- Presses one end of a toothed belt into a grooved anchor so that it cannot climb out.
- Datum: centre of the gripped length, with z = 0 at the anchor's top face.
- The belt is 30 mm wide. Its back stands 1.7 mm above the anchor, and ten teeth at 5 mm pitch are gripped.
- The anchor has M5 threads, 8 mm deep, at (±18, ±21).
- Side walls stand 56 mm apart and may locate the part. Lengthwise there is room from −27.7 to +32.5 mm.
- It is fitted and tightened from above, through an opening.
- Belt pull reaches 2,200 N and reverses.
- 1,600 a year, two in each machine unit.

The anchor's grooves take the pull, so this piece only has to keep the teeth down. A channel 31 mm wide and 1.5 mm deep covers the 1.7 mm belt back. The belt is squeezed 0.2 mm before the metal faces meet, which fixes the squeeze whatever the screw torque.

At 55 × 55.6 mm the plate covers all ten teeth and drops between the side walls with 0.2 mm each side. Its lower side edges are chamfered to lead it in. Four M5 screws stand outside the belt.

It is milled from 8 mm of 6061, channel side first. If the tooth flanks lifted with half the pull, 1,100 N spread over the belt's 30 mm, between screw rows 42 mm apart, would give 550 N × (21 − 7.5) mm = 7.4 N m. On the 6.5 mm left above the channel that is 19 MPa.

The part in CadQuery (millimetres):

```python
"""Belt clamp."""

import cadquery as cq

LEAD_IN = 0.5
TUNNEL_Y = 28
ANCHOR_ROW = 21
CLAMP_L, CLAMP_W, CLAMP_T, CLAMP_PITCH = 55, 2 * TUNNEL_Y - 0.4, 8, 36
BELT_T = 1.7
MAIN_BELT_W = 30
CHANNEL_W, CHANNEL_DEPTH = MAIN_BELT_W + 1, BELT_T - 0.2  # the clamps squeeze the belt's back before they seat
CLEAR = {3: 3.4, 4: 4.5, 5: 5.5, 6: 6.6, 8: 9}
ON_FLOOR = (True, True, False)

channel = cq.Workplane("XY").box(CLAMP_L, CHANNEL_W, CHANNEL_DEPTH, centered=ON_FLOOR)

clamp = (
    cq.Workplane("XY")
    .box(CLAMP_L, CLAMP_W, CLAMP_T, centered=ON_FLOOR)
    .edges("|X and <Z")
    .chamfer(LEAD_IN)
    .cut(channel)
    .faces(">Z")
    .workplane(origin=(0, 0, CLAMP_T))
    .rarray(CLAMP_PITCH, 2 * ANCHOR_ROW, 2, 2)
    .hole(CLEAR[5])
)

result = clamp
```
